Lowest full rib of a fin, 60 mm up the rudder's hinge line and square to it. Eight a year.

Datum: the hinge line; x aft, y to the side. Two shells, 0.35 mm thick, are glued round the rib. Their outer half thickness is 0 at x = −511, then 5.3 at −505, 12 at −482, 19.1 at −422, 23.9 at −294, 20.9 at −156 and 15 at −18. A 20 mm carbon spar passes through at x = −160. A plywood web closes the rear, its front face at x = −29.5. A strip 5 mm thick runs up inside the nose from x = −509 to −497.

The rudder servo's leads rise near x = −95, and one more lead at x = −200. The rib's share of the side load is about 22 N.

With 22 N spread along both shells, the rib mostly keeps them in shape. Hard foam, 3 mm thick and laser-cut, gives enough edge to glue at very little mass.

The outline lies 0.5 mm inside the outer surface, for the shell and a 0.15 mm glue line. I cut the nose off blunt, 7 mm back, since foam brought to a point there would only break. A notch 5.2 mm high takes the nose strip.

The spar hole is 20.2 mm, so the rib can be threaded on and bonded. About 10 mm of foam remains on each side of it.

Ahead of the spar, a slot of 256 × 18 mm saves weight and passes the single lead. Behind it, one of 80 × 18 mm gives the servo leads room. Both keep at least 7 mm of rim under the shells.

CAD program (OpenSCAD, mm):

```openscad
// Fin rib A.

$fn = 96;

BOND = 0.15;                        // glue line between a frame and its skin
SLIP = 0.2;                         // play of a tube in a cut hole
FOAM = 3;
THIN_PLY = 1.5;
HINGE_REACH = 28;
SHROUD = 18;
TAIL_WALL = 0.35;
FIN_RAIL = [5, 12];
FIN_REAR = 15;
FIN_ROWS = [[-300, -520, 24], [0, -515, 24], [350, -464, 23], [650, -386, 21], [820, -312, 19]];  // height, nose, half thickness
FIN_FORM = [[0, 0], [0.012, 0.22], [0.06, 0.5], [0.18, 0.8], [0.44, 1]];  // share of the chord, share of the thickness
FIN_RIBS = [60, 400, 620, FIN_ROWS[4][0] - FOAM / 2];
FIN_SPAR = -160;
FIN_SPAR_D = 20;
FIN_WAY = -75;
FIN_RAIL_BACK = 2.1;
CURVE_STEPS = 32;                   // facets between two points of a curve

// Cubic from a to b with the end slopes p and q, at the share t of the step.
function cubic(a, b, p, q, step, t) =
    (1 + 2 * t) * pow(1 - t, 2) * a + t * pow(1 - t, 2) * step * p
    + t * t * (3 - 2 * t) * b + t * t * (t - 1) * step * q;

function rate(rows, k) = (rows[k + 1] - rows[k]) / (rows[k + 1][0] - rows[k][0]);

function row_slope(rows, k) =
    k == 0 ? rate(rows, 0) :
    k == len(rows) - 1 ? rate(rows, k - 1) :
    let (a = rate(rows, k - 1), b = rate(rows, k))
    [for (i = [0 : len(a) - 1]) a[i] * b[i] > 0 ? 2 * a[i] * b[i] / (a[i] + b[i]) : 0];

// The row at x, on curves that pass through the given rows and never overshoot them.
function smooth(rows, x) =
    let (
        k = min(max(len([for (row = rows) if (row[0] <= x) row]) - 1, 0), len(rows) - 2),
        step = rows[k + 1][0] - rows[k][0]
    )
    cubic(rows[k], rows[k + 1], row_slope(rows, k), row_slope(rows, k + 1), step, (x - rows[k][0]) / step);

// Slopes of the spline through the points at the given turns, from the slope first to the slope last.
// Each slope is a - c * the next one.
function spline_slopes(points, turns, a, last, c = 0, i = 1) =
    i == len(points) - 1 ? [a - c * last, last] :
    let (
        h = turns[i] - turns[i - 1],
        g = turns[i + 1] - turns[i],
        w = 2 * (h + g) - g * c,
        pull = 3 * (g / h * (points[i] - points[i - 1]) + h / g * (points[i + 1] - points[i])) - g * a,
        rest = spline_slopes(points, turns, pull / w, last, h / w, i + 1)
    )
    concat([a - c * rest[0]], rest);

function spline(points, turns, first, last) =
    let (slopes = spline_slopes(points, turns, first, last), n = len(points) - 1)
    concat(
        [for (i = [0 : n - 1], j = [0 : CURVE_STEPS - 1])
            cubic(points[i], points[i + 1], slopes[i], slopes[i + 1], turns[i + 1] - turns[i], j / CURVE_STEPS)],
        [points[n]]
    );

// One side of the section, from the nose aft.
function fin_line(nose, thickness, depth) =
    let (
        chord = -SHROUD - nose,
        points = concat(
            [for (k = [0 : len(FIN_FORM) - 1])
                let (c = FIN_FORM[k][0], t = FIN_FORM[k][1])
                [nose + depth * (1 - t) + chord * c,
                 k < 2 ? (thickness - depth) * t : thickness * t - depth]],
            [[nose + 0.72 * chord, 0.66 * thickness + 0.34 * FIN_REAR - depth],
             [-SHROUD, FIN_REAR - depth]]
        ),
        turns = concat([for (form = FIN_FORM) sqrt(form[0])], [sqrt(0.72), 1])
    )
    spline(points, turns, [4, 2 * (thickness - depth)], [1, -0.045] * 2 * chord);

function fin_side(v, depth) =
    let (row = smooth(FIN_ROWS, v))
    fin_line(row[1], row[2], depth);

module slot(length, width) {
    hull()
        for (side = [-1, 1])
            translate([side * (length - width) / 2, 0])
                circle(d = width);
}

module fin_rib_outline(v, thickness) {
    line = fin_side(v + thickness / 2, TAIL_WALL + BOND);
    front = round(line[0][0]) + 70;

    difference() {
        polygon(concat(line, [for (i = [len(line) - 1 : -1 : 1]) [line[i][0], -line[i][1]]]));

        translate([-HINGE_REACH - THIN_PLY, -50])
            square([50, 100]);

        translate(line[0]) {
            square([14, 50], center = true);       // blunt nose
            square([2 * (FIN_RAIL_BACK + FIN_RAIL[1]), FIN_RAIL[0] + SLIP], center = true);
        }

        translate([FIN_SPAR, 0])
            circle(d = FIN_SPAR_D + SLIP);

        translate([(front + FIN_SPAR - 25) / 2, 0])
            slot(FIN_SPAR - 25 - front, 18);

        children();
    }
}

module way() {
    translate([FIN_WAY - 15, 0])
        slot(80, 18);
}

k = 0;

linear_extrude(height = FOAM, center = true)
    fin_rib_outline(FIN_RIBS[k], FOAM)
        way();
```
